A robot's turret turns on an upright axis and must be stopped softly at both ends. This piece passes the blow from a fixed tooth to one of two plastic pads.
- Datum: the axis and the turret's underside.
- It slides in an arc-shaped pocket in that underside: middle radius 81.5 mm, 20 wide, 34 deep.
- The pads lie on the pocket's floor, 24 mm high, their near tips 44° apart.
- A turning rim of 150 mm diameter lies against the underside and covers the pocket's inner edge.
- Fixed tooth: radii 78.5 to 94.5 mm, 9° wide, its top 0.5 mm below the underside; its foot starts 8 mm below.
- Contact is due at 171° each way.
- Peak push on the tooth: 26 kN.
- 400 a year, in a greasy, closed room.

No screw is needed. The body reaches in to a radius of 71.65 mm, so the rim at 75 mm overlaps it by over 3 mm and shuts it in.

The body fills the 44° between the pads and is 19.7 mm wide and 33.7 high, which leaves 0.3 mm of play in the pocket. The push on the tooth comes well below the pads' middle and tries to tip the dog; a body 63 mm long resists that.

Two teeth must share 360 - 2 × 171 = 18°, so this one is 9° wide. It stands 7.5 mm out, 0.5 mm clear of the fixed foot, and starts at a radius of 78.5 mm, outside the rim. With the push 4 mm from its root, bending is 26,000 × 4 / 382 = 272 MPa. Quenched and tempered 42CrMo4 bar carries this without later hardening, and the shape is plain milling.

The part in build123d (millimetres):

```python
"""A1 stop dog, drawn upside down: z = 0 is the turret's underside, and z points down along the turret's axis.

Its body lies at negative z, in the pocket, where the turning rim shuts it in; its tooth points to +z.
"""

import math
from types import SimpleNamespace as Sizes
from build123d import *

TRAVEL = {1: (-170, 170), 2: (-110, 125), 3: (-80, 160), 4: (-180, 180), 5: (-130, 130), 6: (-360, 360)}
OVERRUN = 1
STOP_PADS = {1: Sizes(r=81.5, arc=56, high=24, sunk=34), 2: Sizes(r=90, arc=40, high=43, sunk=23), 3: Sizes(r=68, arc=34, high=22, sunk=6)}
STOP_PAD = Sizes(wide=20, squeeze=0.1)
TOOTH_BLOCK = Sizes(r=86.5, wide=16, foot=10, tooth=7.5, pins=14, screws=28, screw=5, sunk=5.5, pin="Small pin")
DOG = Sizes(half=22, play=0.3)


def polar(r, angle):
    return r * math.cos(math.radians(angle)), r * math.sin(math.radians(angle))


def turned(plane, angle):
    return Plane(plane.origin, x_dir=plane.from_local_coords((*polar(1, angle), 0)) - plane.origin, z_dir=plane.z_dir)


def sector(plane, inner, outer, half):
    """A piece of a ring that reaches `half` degrees to each side of the plane's x."""
    with BuildSketch(plane) as sketch:
        with BuildLine():
            for r in (inner, outer):
                ThreePointArc(*[polar(r, side * half) for side in (-1, 0, 1)])
            for side in (-1, 1):
                Line(polar(inner, side * half), polar(outer, side * half))
        make_face()
    return sketch.sketch


TOOTH_HALF = (180 - TRAVEL[1][1] - OVERRUN) / 2
ARC = turned(Plane.XY, 90)
TOOTH_INNER, DOG_OUTER, DOG_HIGH = TOOTH_BLOCK.r - TOOTH_BLOCK.wide / 2, STOP_PADS[1].r + (STOP_PAD.wide - DOG.play) / 2, STOP_PADS[1].sunk - DOG.play


def dog_outlines():
    return sector(ARC, 2 * STOP_PADS[1].r - DOG_OUTER, DOG_OUTER, DOG.half), sector(ARC, TOOTH_INNER, DOG_OUTER, TOOTH_HALF)


body, tooth = dog_outlines()
with BuildPart() as dog:
    extrude(body, DOG_HIGH, dir=(0, 0, -1))
    extrude(tooth, TOOTH_BLOCK.tooth, dir=(0, 0, 1))

result = dog.part
```
